A welding robot's turret must be caught if its drive runs away, and this replaceable part in the fixed base does it. It sits in a reamed 25 mm bore, 48 mm deep, whose axis is 173 mm from the turret's axis; take the bore's upper mouth as datum. Above that is a 30 mm recess, open along the turning direction. The turret's lug strikes between 58 and 73 mm above the datum, through a bought urethane sleeve of 19.6 mm bore (it grips a 20 mm stem), 28 mm outside and 30 mm length. The turret's skirt passes 76 mm up.

The drive may lean on it with 675 N m without bending it. A runaway brings 234 J once, and must not break it or harm the castings. We need 1,000 a year.

The part must be stiff enough for the drive and then fold, so it is plain C45, turned and left unhardened; a hard pin would snap.

The drive's push is 675/0.173 = 3.9 kN, about 62 mm above the stem's root. A 20 mm stem has a section modulus of 785 mm³, so its surface sees about 310 MPa, about where C45 begins to yield, while the core still holds it straight. In a runaway the fully yielding stem resists with roughly 1,333 mm³ × 450 MPa = 600 N m, and 234/600 = 0.39 rad: it folds by some 22°.

A 3 mm radius at the root keeps the fold from starting as a crack. The shank is 25.02 mm for a press fit over the full 48 mm, and a 29 mm collar, 3 mm thick, stops it at the bore's mouth. The stem ends 73 mm up, level with the sleeve and 3 mm under the skirt. Blackening is enough against rust.

The part in CadQuery (millimetres):

```python
"""Stop pin of the turret's axis (J1). z = 0 is the shank's lower end, 48 mm below the bore's upper mouth; the stem points up."""

import cadquery as cq

LEAD = 1  # chamfer of every outer corner

STOP_D = 20
STOP_ROOT = 3
STOP_SLEEVE = 28
STOP_BORE = 25
STOP_SHANK = 48
STOP_COLLAR = 3
STOP_LONG = 70

shank_r = (STOP_BORE + 0.02) / 2
collar_r = (STOP_SLEEVE + 1) / 2
stem_r = STOP_D / 2
collar_top = STOP_SHANK + STOP_COLLAR
top = collar_top + STOP_LONG

pin = (
    cq.Workplane("XZ")
    .moveTo(0, 0)
    # shank
    .lineTo(shank_r - LEAD, 0)
    .lineTo(shank_r, LEAD)
    .lineTo(shank_r, STOP_SHANK)
    # collar
    .lineTo(collar_r - LEAD, STOP_SHANK)
    .lineTo(collar_r, STOP_SHANK + LEAD)
    .lineTo(collar_r, collar_top - LEAD)
    .lineTo(collar_r - LEAD, collar_top)
    # stem, with its root fillet
    .lineTo(stem_r + STOP_ROOT, collar_top)
    .tangentArcPoint((stem_r, collar_top + STOP_ROOT), relative=False)
    .lineTo(stem_r, top - LEAD)
    .lineTo(stem_r - LEAD, top)
    .lineTo(0, top)
    .close()
    .revolve(360, (0, 0, 0), (0, 1, 0))
)

result = pin
```
